When a stove is twisted on its gas cartridge, this ring stays with the cartridge and locks the stove's clip. Heights are from the cartridge bead's top, angles anticlockwise from a clip lug's centre.

1. Cartridge cup: floor at -10.5, twelve teeth, 20 mm across their tips.
2. It turns on a 15 mm tube, between a 16.6 mm shoulder with its top at -8.5 and a face at 5.
3. Three clip lugs, 45° wide, 120° apart, reach down to -5, inner radius 10.95. At rest they must be free to bend in by 0.7; after this ring has turned 45° anticlockwise against them, seen from above, they must be backed at -2.5.
4. The lugs' edges may end the turn both ways, under 3 Nm.
5. Three sprung pawls at 67.5°, inner radius 10.2, noses from 2.8 to 5.2, should click as the lock closes and resist opening more.
6. A 0.6 mm spring leg stands in it at radius 9.4, 45° round, 9 mm deep.
7. A window in the clip's skirt, centred at 82.5° and from 0 to 5 high, should show a mark on this ring when locked.

Yearly need: 200,000.

Teeth, wedges, stops and clicks on one ring are a job for injection moulding. PA6 is tough and runs well on the brass tube, with 0.12 to 0.24 mm of clearance a side.

The collar is 22 mm across with twelve scallops 1.3 mm deep, which clear the cup's teeth by 0.3 mm. Above it, three heels reach a radius of 10.9. At rest they stand between the lugs; after the turn they lie behind them with 0.05 mm of play, and a sloping lead-in wedges the lugs out on the way.

The gap between lugs is 75°, so stops 30° wide leave exactly 45° of turn. At 3 Nm each takes about 89 N. Each is hollowed for the spring's leg.

On top of each stop, a rib bends its pawl by 0.55 mm. It rises at 30° on the closing side and at 45° on the other, so undoing takes more force. The height leaves 0.35 mm of end play.

The part in FreeCAD (millimetres):

```python
"""Locking ring, upright: the cartridge bead's top is at z = 10, and a clip lug's centre at 90 degrees from X."""

from math import acos, cos, degrees, radians, sin, tan

import FreeCAD as App
import Part
from FreeCAD import Vector

nave_z = 15
end_play = 0.35
teeth, tooth_r, scallop_r, scallop_depth, tooth_angle, collar_h = 12, 11, 2.5, 1.3, 6, 4.5
lugs, lug_angle, first_lug, lock_angle = 3, 45, 90, 45
lug_in = 10.95
sleeve_r, heel_r, heel_z, stop_r, stop_z, stop_hole = 9, lug_in - 0.05, 7.5, 11.7, 12.3, 1.8
pawl_r = 10.2
detent_rise, detent_lead, detent_angle = 0.55, 30, 29  # three clicks hold the lock with about 0.7 Nm
mark_r = 0.5
cylinder_r = 7.5
shoulder_r = 8.3
shoulder_z = 1.5
coil_r = 9.3
coil_z = 18.1
coil_bend, coil_legs, coil_angle = 1.5, (11, 9), 45

Z = Vector(0, 0, 1)


def polar(r, angle):
    return r * cos(radians(angle)), r * sin(radians(angle))


def cone(r1, r2, z1, z2, at=(0, 0)):
    return Part.makeCone(r1, r2, z2 - z1, Vector(*at, z1))


def turn(body, angle):
    return body.rotated(Vector(0, 0, 0), Z, angle)


def tapered(points, z1, z2, taper):
    """Prism on a convex, counterclockwise polygon, its sides leaning inward by taper degrees."""
    inset = (z2 - z1) * tan(radians(taper))
    low = [Vector(x, y, z1) for x, y in points]
    count = len(low)
    high = []
    for k, point in enumerate(low):
        before = (point - low[k - 1]).normalize()
        after = (low[(k + 1) % count] - point).normalize()
        inward = Z.cross(before + after) * (inset / (1 + before.dot(after)))
        high.append(point + inward + Vector(0, 0, z2 - z1))
    loops = [low + low[:1], high + high[:1]]
    for k in range(count):
        n = (k + 1) % count
        loops.append([low[k], low[n], high[n], high[k], low[k]])
    return Part.Solid(Part.Shell([Part.Face(Part.makePolygon(loop)) for loop in loops]))


lug_places = [first_lug + k * 360 / lugs for k in range(lugs)]
stop_from, stop_to = lug_angle / 2, 360 / lugs - lug_angle / 2 - lock_angle
stop_middle = (stop_from + stop_to) / 2

top, heel_to = nave_z - end_play, 360 / lugs - lug_angle / 2 - 4

# The collar flares upward, and its tooth corners, sharp at the bottom, open into small cones
flare = collar_h * tan(radians(0.6))
scallop_at = tooth_r - scallop_depth + scallop_r
gap = degrees(acos((tooth_r**2 + scallop_at**2 - scallop_r**2) / (2 * tooth_r * scallop_at)))
bow = degrees(acos((scallop_r**2 + scallop_at**2 - tooth_r**2) / (2 * scallop_r * scallop_at)))
sides, low_edges, high_edges = [], [], []
for k in range(teeth):
    a = tooth_angle + k * 360 / teeth
    for r1, r2, at, start, end in (
        (0, flare, polar(tooth_r, a - gap), a - gap, a + bow),
        (scallop_r, scallop_r - flare, polar(scallop_at, a), a + 180 - bow, a + 180 + bow),
        (0, flare, polar(tooth_r, a + gap), a - bow, a + gap),
        (tooth_r, tooth_r + flare, (0, 0), a + gap, a + 360 / teeth - gap),
    ):
        low_centre, high_centre = Vector(*at, 0), Vector(*at, collar_h)
        line = Part.makeLine(
            low_centre + Vector(*polar(r1, start), 0),
            high_centre + Vector(*polar(r2, start), 0),
        )
        sides.append(line.revolve(low_centre, Z, end - start))
        if r1 > 0:
            low_edges.append(Part.makeCircle(r1, low_centre, Z, start, end))
        high_edges.append(Part.makeCircle(r2, high_centre, Z, start, end))
ends = [Part.Face(Part.Wire(edges)) for edges in (low_edges, high_edges)]
ring = Part.Solid(Part.Shell(sides + ends))

# Sleeve, and for each lug a heel, whose lead-in wedges it out under the bead, and a hollow stop with a mark
ring = ring.fuse(cone(sleeve_r + 0.1, sleeve_r - 0.1, collar_h, top))
heel = tapered(
    [
        polar(8.5, stop_to - 3),
        polar(13, stop_to - 3),
        polar(heel_r + 1.2, heel_to - 22),
        polar(heel_r - 0.8, heel_to),
        polar(8.5, heel_to),
    ],
    collar_h, heel_z, 1.5,
)
heel = heel.common(cone(heel_r, heel_r - (heel_z - collar_h) * tan(radians(1.5)), collar_h, heel_z))
stop = tapered(
    [polar(8.5, stop_from), polar(13, stop_from), polar(13, stop_to), polar(8.5, stop_to)],
    collar_h, stop_z, 1,
)
stop = stop.common(cone(stop_r, stop_r - (stop_z - collar_h) * tan(radians(1)), collar_h, stop_z))
# The mark's seam faces the axis, inside the stop
mark = turn(cone(mark_r + 0.1, mark_r, collar_h, stop_z, (0.15 - stop_r, 0)), stop_middle - 180)

# On each stop a detent rib for a pawl, with a gentle lead-in and a 45 degree back
crest, flank = pawl_r + detent_rise, detent_rise + 0.15
back, lead = -0.25 - flank, 0.25 + flank / tan(radians(detent_lead))
rib = tapered(
    [(8.5, back), (crest - flank, back), (crest, -0.25), (crest, 0.25), (crest - flank, lead), (8.5, lead)],
    stop_z, top, 0.5,
)
rib = turn(rib, detent_angle)

for place in lug_places:
    for part in (heel, stop, mark, rib):
        ring = ring.fuse(turn(part, place))
ring = ring.removeSplitter()

leg_z = coil_z - coil_bend - coil_legs[0]  # the return spring stands in one of the stops
spring_hole = cone(stop_hole / 2 - 0.15, stop_hole / 2, leg_z, top, polar(coil_r + 0.5, coil_angle - 1))
for place in lug_places:
    ring = ring.cut(turn(spring_hole, place))

ring = ring.cut(cone(cylinder_r + 0.12, cylinder_r + 0.24, shoulder_z, nave_z))
ring = ring.cut(Part.makeCylinder(shoulder_r + 0.15, shoulder_z))

result = ring
Part.show(result)
```
